Design the foot of a 560 kg robot arm. Datum: the mounting face, on the turning axis; x forward.

- Mounting: M20 threads at x ±200, y ±218; 12 mm pins at (230, 218) and (-230, -218).
- Reducer's fixed output: face at 186 mm, spigot 246 mm, twelve M12 threads on a 200 mm circle in three groups, one 12 mm pin at 0° on that circle. Its 360 mm flange turns from 194 mm up.
- A cable pipe, 80 mm, stands in the centre; fourteen lines reach it from a connector plate, 384 x 122 mm, at x = -375.
- Lifting brackets: four M12 a side at x -56 and 78, heights 24 and 140, on faces at y ±265.
- A stop finger sweeps at 212 to 232 mm height out to 308 mm radius, and must be caught at the rear, where it pushes with 15 kN. In an overrun it bends at 30 kN, and what catches it must outlast it. The head of its pivot sweeps below it, from 220 to 244 mm radius and down to 201 mm.
- Old grease leaves the reducer's output face at -60° on a 128 mm circle, and the foot by a G1/4 port on the right. The zero mark's bracket takes two M6 at x -338, y -57 and -33, on a face at 200 mm. Two cable clips and two earth wires take an M6 each.

Drives: 6,500 N m tilting, 4,000 N m turning. 1,500 a year.

The base is a stiff hollow box with pads on five sides and room for cables, so I cast it in iron, in sand, round cores. Walls are about 12 mm, but the two rear corners are solid, up to 57 mm thick; they and the middle boss, 56 mm thick as cast, cool last, so the foundry must feed or chill all three. The middle boss is 46 mm thick under the reducer, and four 12 mm ribs tie it to the walls.

Only four feet touch the mounting; the rest of the underside stays 2 mm clear, so little is machined. Tilting pulls a foot screw hardest when the arm leans over a corner. The feet lie 0.59 m apart on the diagonal, so that is 6,500 / 0.59 = 11 kN, easy for M20. The reducer's screws go in from below, because the reducer covers the top.

The finger's 15 kN meets a lug 50 x 28 mm. A buttress backs the lug up to 208 mm, just under the finger's path. The free lever is then 14 mm and the root sees about 45 MPa, or 90 MPa at the 30 kN that bends the finger. Grey iron with a strength of 200 MPa bears both.

The rear wall has a 332 x 78 mm window behind the connector plate, and the sides have flat, tapped pads for the brackets.

CAD program (FreeCAD, mm):

```python
"""Base."""

import math
import FreeCAD as App
import Part
from FreeCAD import Vector

PX = App.Placement(Vector(), App.Rotation(Vector(1, 1, 1), 120))  # spots on it are (y, z)
PY = App.Placement(Vector(), App.Rotation(Vector(1, 1, 1), 240))  # spots on it are (z, x)
PZ = App.Placement()  # spots on it are (x, y)
BACK = (PX, -1)
LEFT = (PY, 1)
RIGHT = (PY, -1)
TOP = (PZ, 1)
BOTTOM = (PZ, -1)
CENTRE = [(0, 0)]
STOCK = 3  # machining allowance on castings
DRAFT = 1.5
LEAD_IN = 0.5  # chamfer on bores, spigots and shaft ends
G14 = 13.16  # major diameter of G1/4
PITCH = {6: 1, 12: 1.75, G14: 1.337}
TAP_DRILL = {6: 5, 12: 10.2, G14: 11.8}
CLEARANCE = {12: 13.5, 20: 24}


def ring(circle, angles, centre=(0, 0)):
    """Spots on a pitch circle at these angles."""
    return [(centre[0] + circle / 2 * math.cos(math.radians(a)), centre[1] + circle / 2 * math.sin(math.radians(a))) for a in angles]


def groups(count, step, first=60):
    """Angles of three groups of screws, one on each post of a reducer's carrier."""
    return [first + 120 * g + step * (k - (count - 1) / 2) for g in range(3) for k in range(count)]


def grid(first, second):
    return [(a, b) for a in first for b in second]


def oblong(a0, a1, b0, b1, r):
    return [(a0, b0, r), (a1, b0, r), (a1, b1, r), (a0, b1, r)]


def both_sides(half):
    """A whole outline from its half on the side of positive b."""
    return half + [(a, -b, r) for a, b, r in half[::-1]]


def faced(side, level, spots, d, clear=STOCK + 2):
    plane, sign = side
    return [rod(d, level, level + sign * clear, plane, at) for at in spots]


def bored(side, level, spots, d, depth):
    """A bore with a chamfer."""
    plane, sign = side
    floor = level - sign * depth
    points = [(0, level), (d + 2 * LEAD_IN, level), (d, level - sign * LEAD_IN), (d, floor), (0, floor)]
    return [revolved(points, plane, at) for at in spots]


def drilled(side, level, spots, d, depth):
    plane, sign = side
    return [rod(d, level, level - sign * depth, plane, at) for at in spots]


def tapped(side, level, spots, m, depth):
    plane, sign = side
    floor = level - sign * depth
    end = floor - sign * math.ceil(2.5 * PITCH[m])
    points = [(0, level), (m, level), (m, floor), (TAP_DRILL[m], floor), (TAP_DRILL[m], end), (0, end)]
    return [revolved(points, plane, at) for at in spots]


class Screws:
    """ISO 4762 screws that go in from that side, with their heads on the level seat."""

    def __init__(self, m, length, side, seat, spots):
        self.m, self.length, self.side, self.seat, self.spots = m, length, side, seat, spots

    def holes(self, depth, level=None):
        return drilled(self.side, self.seat if level is None else level, self.spots, CLEARANCE[self.m], depth)

    def threads(self, level):
        return tapped(self.side, level, self.spots, self.m, self.length - abs(self.seat - level) + math.ceil(1.5 * PITCH[self.m]))


J1_PILOT, J1_SHAFT = 300, 110  # hollow cycloidal reducer 34:1, 1960 N m, with main bearings
J1_CARRIER = round(0.82 * J1_PILOT)  # the output spigot
J1_PIN_D, J1_PIN_CIRCLE = 12, 200
WASHERS = {20: (21, 37, 3)}  # ISO 7089
BASE_H, FOOT_H, BASE_REAR, BASE_SIDE = 160, 30, -375, 262
BASE_OUTLINE = both_sides([(254, 184, 16), (160, 184, 18), (105, BASE_SIDE, 16), (-112, BASE_SIDE, 16), (-150, 180, 20), (-248, 180, 20), (-280, BASE_SIDE, 14), (-318, BASE_SIDE, 16), (-372, 212, 18)])
BASE_ROOM = both_sides([(242, 172, 12), (150, 172, 20), (98, 250, 12), (-104, 250, 12), (-142, 168, 24), (-258, 168, 24), (-278, 205, 12), (-360, 205, 12)])
BASE_FOOT = both_sides([(256, 160, 10), (264, 185, 10), (264, 268, 42), (140, 268, 10), (110, 264, 10), (-319, 264, 16), (-374, 213, 18)])
BASE_UNDER, BASE_PAD = 2, -BASE_SIDE - 3  # the underside between the feet; the pads on both sides
BASE_DECK, J1_SEAT, J1_UNDER = 144, 186, 140  # underside of the top, the carrier's seat, the screws' seat
FOOT_SCREWS = Screws(20, 55, TOP, FOOT_H - 2 + WASHERS[20][2], grid((-200, 200), (-218, 218)))
BASE_PINS, BASE_PIN_D = [(230, 218), (-230, -218)], 12  # a round and a diamond pin locate it on the pedestal
J1_OUTPUT_SCREWS = Screws(12, 65, BOTTOM, J1_UNDER, ring(200, groups(4, 20)))
PIPE_D = 80
CONNECTOR_T = 5
CONNECTOR_FACE = BASE_REAR - CONNECTOR_T
PANEL_SCREWS = Screws(6, 16, BACK, CONNECTOR_FACE, grid((-180, -60, 60, 180), (40, 142)))
PANEL_WINDOW = oblong(-166, 166, 52, 130, 12)
HUMP_H, MARK_AT = 200, (-322, -45)
MARK_SCREWS = Screws(6, 16, TOP, HUMP_H + 4, [(MARK_AT[0] - 16, MARK_AT[1] + b) for b in (-12, 12)])
STOP_LUG, STOP_LUG_H = oblong(-330, -280, -14, 14, 14), 232  # catches the stop finger
LUG_FOOT, LUG_FOOT_H = [(-340, -15, 6), (-304, -15, 4), (-304, -38, 10), (-258, -38, 12), (-258, 38, 12), (-340, 38, 12)], 208  # backs the lug up to just under the finger
DECK_PAD, DECK_PAD_H = oblong(-10, 70, -216, -160, 8), 180
DRAIN_AT, DRAIN_WALL = (72, 32), 27  # J1's old grease leaves here, by a tube from under the reducer
BONDING_SCREW = Screws(6, 12, RIGHT, BASE_PAD, [(100, 40)])  # for the site's earth strap
J1_OUTLET_AT = ring(round(J1_SHAFT + 0.06 * J1_PILOT), [-60])[0]
BUNDLE_D, BUNDLE_AT = 26, (-190, 44, 76)  # the four cables of J1 and J2
LINES_AT = (BUNDLE_AT[0], -16, 32)
CLIP_T, CLIP_TAB, LUG_T, LOCK_WASHER = 3, 13, 1, (6.4, 11, 0.7)
EARTH_Z, EARTH_AT = BASE_DECK - 10, (-300, 135)  # a post under the deck, faced bright
EARTH_SCREW = Screws(6, 12, BOTTOM, EARTH_Z - LOCK_WASHER[2] - LUG_T, [EARTH_AT])
CLIP_SCREW = Screws(6, 12, BOTTOM, LINES_AT[2] + BUNDLE_D / 2, [(LINES_AT[0], LINES_AT[1] - BUNDLE_D / 2 - CLIP_TAB)])  # on two more posts
BUNDLE_SCREW = Screws(6, 12, BOTTOM, BUNDLE_AT[2] + BUNDLE_D / 2, [(BUNDLE_AT[0], BUNDLE_AT[1] + BUNDLE_D / 2 + CLIP_TAB)])
SIDE_PAD = oblong(-74, 96, BASE_PAD - 30, BASE_PAD + 19, 6)
BASE_PADS = [oblong(BASE_REAR - 30, BASE_REAR + 20, -197, 197, 6), SIDE_PAD, [(x, -y, r) for x, y, r in SIDE_PAD[::-1]]]  # with the prints of the cores that form their faces
BRACKET_HOLES = grid((24, 140), (-56, 78))


def arcs(corners):
    """For each corner (a, b, radius) of an outline: where its arc starts, its middle, its end, and its centre."""
    out = []
    for before, (a, b, r), after in zip(corners[-1:] + corners[:-1], corners, corners[1:] + corners[:1]):
        here = Vector(a, b, 0)
        if not r:
            out.append((here,) * 4)
            continue
        u = (Vector(before[0], before[1], 0) - here).normalize()
        v = (Vector(after[0], after[1], 0) - here).normalize()
        half = u.getAngle(v) / 2
        mid = (u + v).normalize()
        centre = here + mid * (r / math.sin(half))
        out.append((here + u * (r / math.tan(half)), centre - mid * r, here + v * (r / math.tan(half)), centre))
    return out


def outline(turns):
    """The face inside these arcs and the lines that join them."""
    edges = []
    for (start, middle, end, _), following in zip(turns, turns[1:] + turns[:1]):
        if (start - end).Length > 1e-6:
            edges.append(Part.Arc(start, middle, end).toShape())
        if (end - following[0]).Length > 1e-6:
            edges.append(Part.LineSegment(end, following[0]).toShape())
    return Part.Face(Part.Wire(edges))


def tapered(corners, height, draft):
    """A prism with walls that lean in; its corners are rounded and run anticlockwise."""
    inset, up = height * math.tan(math.radians(draft)), Vector(0, 0, height)
    foot, head, walls = arcs(corners), [], []
    for start, middle, end, centre in foot:
        bend = (middle - start).cross(end - middle).z
        scale = 1 - math.copysign(inset, bend) / (start - centre).Length
        head.append(tuple(centre + (p - centre) * scale + up for p in (start, middle, end, centre)))
        angle = math.degrees((start - centre).getAngle(end - centre))
        slope = Part.LineSegment(start, head[-1][0]).toShape()
        walls.append(slope.revolve(centre, Vector(0, 0, math.copysign(1, bend)), angle))
    for k in range(len(foot)):
        a, b = foot[k - 1][2], foot[k][0]
        if (a - b).Length > 1e-6:
            walls.append(Part.Face(Part.makePolygon([a, b, head[k][0], head[k - 1][2], a])))
    return Part.makeSolid(Part.Shell(walls + [outline(foot), outline(head)]))


def prism(corners, plane, low, high, draft=0):
    """The outline, laid on the plane at low and drawn out to high."""
    if draft:
        solid = tapered(corners, high - low, draft)
    else:
        solid = outline(arcs(corners)).extrude(Vector(0, 0, high - low))
    solid.translate(Vector(0, 0, low))
    return solid.transformed(plane.toMatrix())


def revolved(points, plane=PZ, at=(0, 0)):
    """An outline of (diameter, level[, corner radius]) turned about the plane's normal through at."""
    face = outline(arcs([(p[0] / 2, p[1], p[2] if len(p) > 2 else 0) for p in points]))
    face.rotate(Vector(), Vector(1, 0, 0), 90)
    solid = face.revolve(Vector(), Vector(0, 0, 1), 360)
    solid.translate(Vector(at[0], at[1], 0))
    return solid.transformed(plane.toMatrix())


def rod(d, low, high, plane=PZ, at=(0, 0)):
    solid = Part.makeCylinder(d / 2, abs(high - low), Vector(at[0], at[1], min(low, high)))
    return solid.transformed(plane.toMatrix())


def softened(solid, level, radius):
    """The solid with the rim of its face at that level rounded."""
    return solid.makeFillet(radius, [e for e in solid.Edges if abs(e.CenterOfMass.z - level) < 1e-3])


def base_room():
    """The hollow under the base, round its boss and ribs."""
    room = softened(prism(BASE_ROOM, PZ, BASE_UNDER, BASE_DECK, DRAFT), BASE_DECK, 6)
    rib = prism([(J1_UNDER, 116, 0), (104, 170, 0), (104, 290, 0), (BASE_H + 12, 290, 0), (BASE_H + 12, 116, 0)], PY, -6, 6)
    ribs = [rib.rotated(Vector(), Vector(0, 0, 1), angle) for angle in (-140, -35, 35, 140)]
    pads = [rod(30, side * BASE_SIDE, side * (BASE_SIDE - 30), PY, at) for at in BRACKET_HOLES for side in (-1, 1)]
    pads += [rod(30, -BASE_SIDE, BASE_PAD + DRAIN_WALL, PY, at) for at in (DRAIN_AT, *BONDING_SCREW.spots)]
    pads += [rod(20, BASE_REAR, BASE_REAR + 24, PX, at) for at in PANEL_SCREWS.spots]
    pads += [rod(22, screw.seat + CLIP_T, BASE_DECK + 1, at=screw.spots[0]) for screw in (CLIP_SCREW, BUNDLE_SCREW)]
    pads += [rod(22, EARTH_Z - STOCK, BASE_DECK + 1, at=EARTH_AT)]
    room = room.fuse(revolved([(244, BASE_DECK - 2), (340, BASE_DECK - 2), (326, BASE_DECK + 24, 6), (250, BASE_DECK + 24, 6)]))
    room = room.cut([rod(244, J1_UNDER - STOCK, BASE_DECK + 1)] + ribs + pads)
    return room.fuse([
        rod(72, 100, J1_SEAT + 4 + STOCK),
        prism(PANEL_WINDOW, PX, BASE_REAR - 8, BASE_REAR + 30),
        prism(oblong(-345, -215, -100, 100, 20), PZ, BASE_DECK - 10, HUMP_H - 24, 25),
    ])


def base_pads():
    room = Part.makeBox(600, -2 * BASE_PAD, BASE_H, Vector(BASE_REAR, BASE_PAD, 0))
    return [prism(pad, PZ, BASE_UNDER, 156, 1).common(room) for pad in BASE_PADS]


def base_body():
    body = softened(prism(BASE_OUTLINE, PZ, BASE_UNDER, BASE_H, DRAFT), BASE_H, 8)
    parts = [softened(prism(BASE_FOOT, PZ, BASE_UNDER, FOOT_H, DRAFT), FOOT_H, 4)]
    parts += [revolved([(0, -STOCK), (80, -STOCK), (84, BASE_UNDER), (0, BASE_UNDER)], at=at) for at in FOOT_SCREWS.spots]
    parts += [
        revolved([(0, BASE_H - 5), (384, BASE_H - 5), (366, J1_SEAT - 2, 6), (284, J1_SEAT), (280, J1_SEAT + 4 + STOCK), (0, J1_SEAT + 4 + STOCK)]),
        softened(prism(oblong(-366, -190, -128, 128, 36), PZ, BASE_H - 8, HUMP_H - 4, 25), HUMP_H - 4, 8),
        prism(oblong(MARK_AT[0] - 30, MARK_AT[0] + 8, MARK_AT[1] - 26, MARK_AT[1] + 26, 6), PZ, BASE_H, HUMP_H + STOCK, DRAFT),
        prism(STOP_LUG, PZ, HUMP_H - 10, STOP_LUG_H, 2),
        prism(LUG_FOOT, PZ, HUMP_H - 10, LUG_FOOT_H, 2),
        softened(prism(DECK_PAD, PZ, BASE_H - 5, DECK_PAD_H, 5), DECK_PAD_H, 3),
    ]
    return body.multiFuse(parts + base_pads())


def base_casting():
    return base_body().cut(base_room())


BASE_FOOT_CUTS = [
    *faced(BOTTOM, 0, FOOT_SCREWS.spots, 92),
    *faced(TOP, FOOT_H - 2, FOOT_SCREWS.spots, 40, STOCK),
    *FOOT_SCREWS.holes(FOOT_H - 2, FOOT_H - 2),
    prism(oblong(MARK_AT[0] - 36, MARK_AT[0] + 14, MARK_AT[1] - 29, MARK_AT[1] + 29, 10), PZ, HUMP_H, STOP_LUG_H + 5),
    *MARK_SCREWS.threads(HUMP_H),
    *PANEL_SCREWS.threads(BASE_REAR),
    *CLIP_SCREW.threads(CLIP_SCREW.seat + CLIP_T),
    *BUNDLE_SCREW.threads(BUNDLE_SCREW.seat + CLIP_T),
    *faced(BOTTOM, EARTH_Z, [EARTH_AT], 28, STOCK),
    *EARTH_SCREW.threads(EARTH_Z),
    *tapped(LEFT, -BASE_PAD, BRACKET_HOLES, 12, 20),
    *tapped(RIGHT, BASE_PAD, BRACKET_HOLES, 12, 20),
    *drilled(RIGHT, BASE_PAD, [DRAIN_AT], G14, DRAIN_WALL),
    *BONDING_SCREW.threads(BASE_PAD),
]
BASE_SEAT_CUTS = [
    *faced(BOTTOM, J1_UNDER, CENTRE, 226, STOCK),
    *faced(TOP, J1_SEAT + 4, CENTRE, 290, STOCK),
    *bored(TOP, J1_SEAT + 4, CENTRE, J1_CARRIER, 4),
    *bored(TOP, J1_SEAT, CENTRE, PIPE_D, J1_SEAT - J1_UNDER + 4),
    *J1_OUTPUT_SCREWS.holes(J1_SEAT - J1_UNDER + 1),
    *drilled(BOTTOM, J1_UNDER, [J1_OUTLET_AT], TAP_DRILL[G14], J1_SEAT - J1_UNDER + 1),
    *drilled(BOTTOM, J1_UNDER, [J1_OUTLET_AT], G14, 12),
]
BASE_BLIND = [
    *drilled(TOP, J1_SEAT, ring(J1_PIN_CIRCLE, [0]), J1_PIN_D, J1_PIN_D + 1),  # takes the shank of the diamond pin that clocks the base on J1's carrier
    *drilled(BOTTOM, 0, BASE_PINS, BASE_PIN_D, BASE_PIN_D + 1),
]

base = base_casting().cut(BASE_FOOT_CUTS + BASE_SEAT_CUTS + BASE_BLIND)

result = base.removeSplitter()
Part.show(result)
```
